At the back of an unmanned aircraft's pod, two bolts hold the wing down. Please design the piece they screw into; 100 a year.

Take the datum on the wing's lower skin, midway between the bolts, with x aft along the skin. The skin is flat here and rests on your part. The bolts are M6, at 86 mm each side of the centre. They come down square through the skin and reach 11 mm below it.

The firewall's front face is 50 mm behind the bolts. Its top edge lies 3 mm below the skin at the centre, and 5 mm below it in line with the bolts. The pod's inside walls are 129 mm each side of the centre. Both are there to be glued to.

At 3.8 g each bolt pulls up with 200 N. The wing comes off after most flying days, so the threads see steady use and must be replaceable. There is free room below.

The part spreads two point loads into the pod's walls and the firewall. I use 9 mm plywood, laser-cut, about 257 mm wide so that its ends meet both walls. It runs from 24 mm ahead of the bolts to the firewall.

Each bolt is 43 mm from its wall. With its ends free to tilt, the plate bends with 200 × 43 = 8.6 N m, or 9.6 MPa across a bolt hole. The glued end of 74 × 9 mm sees 0.3 MPa of shear.

The holes are 7.5 mm for steel M6 tee nuts, pushed in from below. The bolt's pull seats them harder, and a worn one can be knocked out. Nine millimetres suits the 8 mm barrel and the 11 mm of bolt.

For lightness I cut a 90 mm wide notch into the front edge. The 16 mm strip that remains would see 40 MPa alone, but its glue line on the firewall relieves it. Between the bolts that line is only 4 to 6 mm high, yet even all 400 N on 172 × 4 mm would be just 0.6 MPa.

CAD program (FreeCAD, mm):

```python
"""Saddle plate. Lies under the wing's trailing edge and holds the nuts of its two bolts.
Its underside is on z = 0 here; the brief's datum, on the wing's skin, is at z = 9."""

import FreeCAD as App
import Part
from FreeCAD import Vector

WING_BOLT_Y = 86
PLATE_T = 9

front = -24
back = 50.05        # at the firewall
half = 128.667      # to the pod's wall

plate = Part.makeBox(back - front, 2 * half, PLATE_T, Vector(front, -half, 0))

opening = Part.makeBox(back - 16 - (front - 20), 90, PLATE_T, Vector(front - 20, -45, 0))
opening = opening.makeFillet(10, [e for e in opening.Edges if e.BoundBox.ZLength > PLATE_T / 2])

holes = [Part.makeCylinder(7.5 / 2, PLATE_T, Vector(0, s * WING_BOLT_Y, 0)) for s in (-1, 1)]

result = plate.cut([opening, *holes])
Part.show(result)
```
